A walking robot's leg is an acetal plate, 11.8 mm thick and 72 mm wide, and by itself it is too limp. Design the stiffener for its two long edges, one piece to suit both.

Datum: the plate's lower end, height upward; widths from the plate's middle.
- The plate's edge, at 36 mm, has M4 threads at heights 80, 245 and 410. Above 431 the plate rounds off.
- An M4 ankle bolt crosses the plate's thickness at 30 mm from the middle, height 9. It clamps the leg between two ankle brackets whose faces are 15 mm apart.
- A crank turns 5 mm from the plate's inner face. The head of its end screw stands proud of it, 3.3 mm from that face, and sweeps out to 27 mm from the plate's middle.

When the robot stands on one leg, 5.6 N m bends the leg across its thickness, from the ankle up to the pin at height 191. Over that length it may lean 0.5° at most. A sideways push can bring 13 N m. Forty a year.

The bending is across the plate's thin direction, so metal belongs outside both its faces. A stock channel, 15 x 15 x 1.5 mm in 6063-T6, does this: its 12 mm inside slips over the 11.8 mm edge, and its 15 mm outside fills the gap between the ankle brackets. It stands 1.6 mm proud of the plate, which leaves 1.7 mm to the head of the crank's end screw.

Two channels have 2 x 2,275 = 4,550 mm⁴. The lean is 5,600 x 191 / (69,000 x 4,550) = 0.0034 rad, or 0.2°. At the ankle bolt's holes, the weakest section, 13 N m gives about 29 MPa.

It is sawn to 430 mm, ending where the plate starts to round. Three 4.5 mm holes in the web match the edge threads. One more passes through both flanges, 7.5 mm from the web's outer face, for the ankle bolt. That bolt ties bar, plate and brackets together.

CAD program (build123d, mm):

```python
"""Leg bar. z is the height from the plate's lower end; y runs from the web's outer face toward the plate's middle, which lies at y = 37.5."""

from build123d import *

M4_CLEAR = 4.5
ANKLE_BOLT_X, ANKLE_BOLT_Z = 30, 9
LEG_W = 72
CHANNEL, CHANNEL_T, CHANNEL_L = 15, 1.5, 430
CHANNEL_X = LEG_W / 2 + CHANNEL_T
CHANNEL_SCREW_Z = (80, 245, 410)

with BuildPart() as bar:
    with BuildSketch():
        Rectangle(CHANNEL, CHANNEL, align=(Align.CENTER, Align.MIN))
        with Locations((0, CHANNEL_T)):
            Rectangle(CHANNEL - 2 * CHANNEL_T, CHANNEL, align=(Align.CENTER, Align.MIN), mode=Mode.SUBTRACT)
    extrude(amount=CHANNEL_L)
    with Locations(*[Location((0, 0, z), (90, 0, 0)) for z in CHANNEL_SCREW_Z]):
        Hole(M4_CLEAR / 2)
    with Locations(Location((0, CHANNEL_X - ANKLE_BOLT_X, ANKLE_BOLT_Z), (0, 90, 0))):
        Hole(M4_CLEAR / 2)

result = bar.part
```
